A two-legged robot of 2 kg stands and walks on two of these, on flat indoor floors.

- Datum: the point midway between the two hole circles of the ankle's servo holder, which sits flat on the foot.
- The holder offers M3 holes on two 14 mm circles, centred 10.1 mm to the left and right of the datum. It covers 13 mm ahead of the datum and 24 mm behind.
- The weight may fall anywhere from 40 mm behind the datum to 60 mm ahead of it. In a stumble all 20 N can land on the front edge.
- The datums of the two feet are 90 mm apart, and the feet must never touch.
- Nothing may stand out below the sole.
- Left and right are to be the same part. 800 a year.

A flat plate is enough: 2 mm 6061-T4, laser cut with 10 mm corners and anodised black.

It reaches 72 mm ahead of the datum and 46 mm behind, past both limits of the weight. It is 64 mm wide, which leaves 26 mm between the feet. The outline and holes are symmetrical, so one part serves both sides.

Four countersunk M3 screws come up through the sole into the holder, two on each circle. Each countersink is 6.5 mm across, and the head lies 0.1 mm under the surface.

Four 16 mm openings in the toe save about 4 g. They also make the weakest section, 28 mm ahead of the datum, where 32 mm of width is left. With 20 N on the front edge, the stress there is 20 × 44 / (32 × 2² / 6) = 41 MPa, well under the alloy's yield of about 110 MPa.

The model, in build123d:

```python
"""Foot."""

from build123d import *

T = 2
PATTERN_R = 7
SERVO_OFF = 10.1  # middle of each hole circle from the datum
FOOT_W = 64
FOOT_TOE = 72
FOOT_HEEL = 46
FOOT_ROUND = 10
FOOT_OPENING = 16
FOOT_OPENINGS = [(x, y) for x in (-13, 13) for y in (-54, -28)]
FOOT_SCREWS = [(s * (SERVO_OFF + x), y) for s in (-1, 1) for x, y in ((PATTERN_R, 0), (0, PATTERN_R))]
FOOT_HOLE = 3.4
SUNK_HEAD = (5.5, 1.65, 6.3)  # ISO 7046 M3: across, high, and its cone at the top face
FOOT_SINK = SUNK_HEAD[2] + 0.2
FROM_EDGE = (Align.CENTER, Align.MIN)

with BuildPart() as foot:
    with BuildSketch():
        with Locations((0, -FOOT_TOE)):
            RectangleRounded(FOOT_W, FOOT_TOE + FOOT_HEEL, FOOT_ROUND, align=FROM_EDGE)
        with Locations(*FOOT_OPENINGS):
            Circle(FOOT_OPENING / 2, mode=Mode.SUBTRACT)
    extrude(amount=T)
    with Locations(*[Location((x, -y, 0), (180, 0, 0)) for x, y in FOOT_SCREWS]):
        CounterSinkHole(FOOT_HOLE / 2, FOOT_SINK / 2, counter_sink_angle=90)

result = foot.part
```
